A lock housing has a small window through which a setter can free the lock by hand. In normal use it must be closed against workshop dust. Positions are from the axis of the cover's screw.
- The screw is M2.5 with a 5 mm head and a spring washer, in a flat aluminium face.
- The window's centre is 7.2 mm away. Its bore is 6.6 mm, and its mouth is chamfered to 7.8 mm, 0.6 mm deep.
- The face ends 6.8 mm from the screw on the side away from the window.
- The cover must not turn by itself under vibration.
- The setter should be able to open the window without taking the screw right out.
- To free the lock, the setter puts an M3 bolt through the window's centre into the lock. An M3 screw with a 6 mm head, put in the same way, keeps it free.
- There is no pressure behind it.
- 3,000 are needed each year.

A thin plate that swings about its own screw meets the brief with one fastener. It is stamped from 0.5 mm strip in stainless steel 304, which needs no coating. At 3,000 a year a small three-station die pays, because piercing, dimpling and blanking then happen in one pass.

The outline is a slot shape, 11 mm wide with round ends 6.5 mm apart. It reaches 12 mm from the screw, 0.9 mm beyond the window's mouth, and overlaps this by 1.6 mm at the sides. Behind the screw the round end is cut off straight, 3.5 mm from the screw's axis. This is inside the edge of the face, and 1 mm beyond the screw's head.

A dimple 0.7 mm deep, tapering from 6.2 to 4.8 mm across, drops into the window's mouth and keeps the cover from turning. To open it, the setter loosens the screw by three turns, lifts the dimple out and swings the plate by half a turn. Three turns give 1.35 mm, of which the spring washer takes up to 0.6 mm as it opens. The screw hole is 2.7 mm.

The cut end is what opens the whole window. A full round end would still cover 1.6 mm of the bore, however far the plate is swung: the M3 bolt would pass with 0.2 mm to spare, but the 6 mm head would be blocked by 1.3 mm. The bore starts 7.2 - 3.3 = 3.9 mm from the screw's axis, so with the plate swung by half a turn, the cut end clears it by 0.4 mm, and the 6 mm head by 0.7 mm.

CAD program (build123d, mm):

```python
"""Dust cover. z = 0 is the underside, and x = y = 0 is the dimple's axis; the screw's axis is at x = -6.5.

The dimple drops into the window and keeps the cover from turning.
"""

from build123d import *

COVER_W, COVER_PITCH, COVER_T = 11, 6.5, 0.5
COVER_HOLE = 2.7
COVER_BACK = 3.5  # screw's axis to the cut end, which clears the window's bore when the cover is swung by half a turn
DIMPLE_D, DIMPLE_H = 4.8, 0.7


def section(points):
    """A closed half section through (diameter, z) points."""
    with BuildSketch(Plane.XZ) as half:
        Polygon(*[(d / 2, z) for d, z in points], align=None)
    return half.sketch


def contour(points):
    """The half section between a turned contour and the axis."""
    return section([(0, points[0][1]), *points, (0, points[-1][1])])


foot = DIMPLE_D + 2 * DIMPLE_H
with BuildPart() as cover:
    with BuildSketch():
        with Locations((-COVER_PITCH / 2, 0)):
            SlotCenterToCenter(COVER_PITCH, COVER_W)
        with Locations((-COVER_PITCH, 0)):
            Circle(COVER_HOLE / 2, mode=Mode.SUBTRACT)
        with Locations((-COVER_PITCH - COVER_BACK, 0)):
            Rectangle(COVER_W, COVER_W, align=(Align.MAX, Align.CENTER), mode=Mode.SUBTRACT)
    extrude(amount=COVER_T)
    revolve(contour([(DIMPLE_D, -DIMPLE_H), (foot, 0)]), Axis.Z)
    revolve(contour([(DIMPLE_D, COVER_T - DIMPLE_H), (foot, COVER_T)]), Axis.Z, mode=Mode.SUBTRACT)

result = cover.part
```
